- Takes the pull of a bungee that launches a 4 kg drone, and lets the cord's ring drop off by itself once the cord goes slack.
- Datum: a point on the belly's outside; distances are along the belly and square to it.
- The ring is made of 4 mm steel wire. It pulls with 150 N, forward and about 28 degrees away from the belly.
- The nylon belly has a seat with a slot right through it, 2.3 mm wide, from 22.15 mm ahead of the datum to 14.15 mm behind. The seat's top is flat: 9 mm inside the outer skin at the datum, but only 8 mm at the slot's front end, because the belly curves up toward the nose. It runs on at least 8 mm beyond both ends of the slot.
- It can be fitted from inside, before the bay is filled.
- It may stand out by 12 mm at most.
- Grass, dew and grit; 25 a year.

The pull splits into about 132 N along the belly and 71 N out of it. I want both taken by shape, with glue only to stop rattling.

The hook is a flat piece of 2 mm stainless steel, laser-cut, that drops through the slot from inside. An ear at each end, 5 mm long and 4 mm high, rests on the seat and holds the outward pull. The cord also tips the hook, so the rear ear takes nearly all of the 71 N: about 7 MPa on its 10 mm². The front edge bears on the slot's end over the 8 mm of depth that the curved belly leaves there, about 8 MPa on the nylon.

The throat is 4.5 mm high for the 4 mm ring and opens aft. While the cord pulls, the ring sits at its closed front end; when the aircraft overtakes the cord, the ring slides out. The finger's tip is rounded and the piece is tumbled, so that nothing snags. The hook stands out 8 mm, with a sloping front. Three 6 mm holes inside the slot key the epoxy.

The part in FreeCAD (millimetres):

```python
"""Launch hook."""

import FreeCAD as App
import Part
from FreeCAD import Vector

HOOK_T = 2
HOOK_DROP = 8
HOOK_THROAT = 4.5
HOOK_SLOT = (-22, 14)
HOOK_SEAT = 9
HOOK_EAR = (5, 4)


def make_launch_hook():
    """Drops through a slot in the belly and hangs by its ears; the slot's front takes the pull. Origin at the top of the throat, which opens aft."""
    (y0, y1), (ear, high) = HOOK_SLOT, HOOK_EAR
    x0 = -HOOK_T / 2
    r = HOOK_THROAT / 2
    points = [(r, 0), (y1, 0), (y1, HOOK_SEAT), (y1 + ear, HOOK_SEAT), (y1 + ear, HOOK_SEAT + high),
              (y0 - ear, HOOK_SEAT + high), (y0 - ear, HOOK_SEAT), (y0, HOOK_SEAT), (y0, 0), (-5, -HOOK_DROP),
              (y1, -HOOK_DROP), (y1, -HOOK_THROAT), (r, -HOOK_THROAT)]
    points = [Vector(x0, y, z) for y, z in points]
    throat = Part.Arc(points[-1], Vector(x0, 0, -r), points[0]).toShape()
    outline = Part.Wire(Part.makePolygon(points).Edges + [throat])
    hook = Part.Face(outline).extrude(Vector(HOOK_T, 0, 0))

    corners = []
    for e in hook.Edges:
        c = e.CenterOfMass
        if abs(c.x) < 0.01 and (c.z > HOOK_SEAT + 1 or c.z < -1 and not 1 < c.y < y1 - 1):
            corners.append(e)
    hook = hook.makeFillet(1.2, corners)

    # keys for the epoxy
    keys = [Part.makeCylinder(3, HOOK_T + 2, Vector(x0 - 1, (y0 + y1) / 2 + dy, HOOK_SEAT / 2 + 1), Vector(1, 0, 0))
            for dy in (-11, 0, 11)]
    return hook.cut(keys)


result = make_launch_hook()
Part.show(result)
```
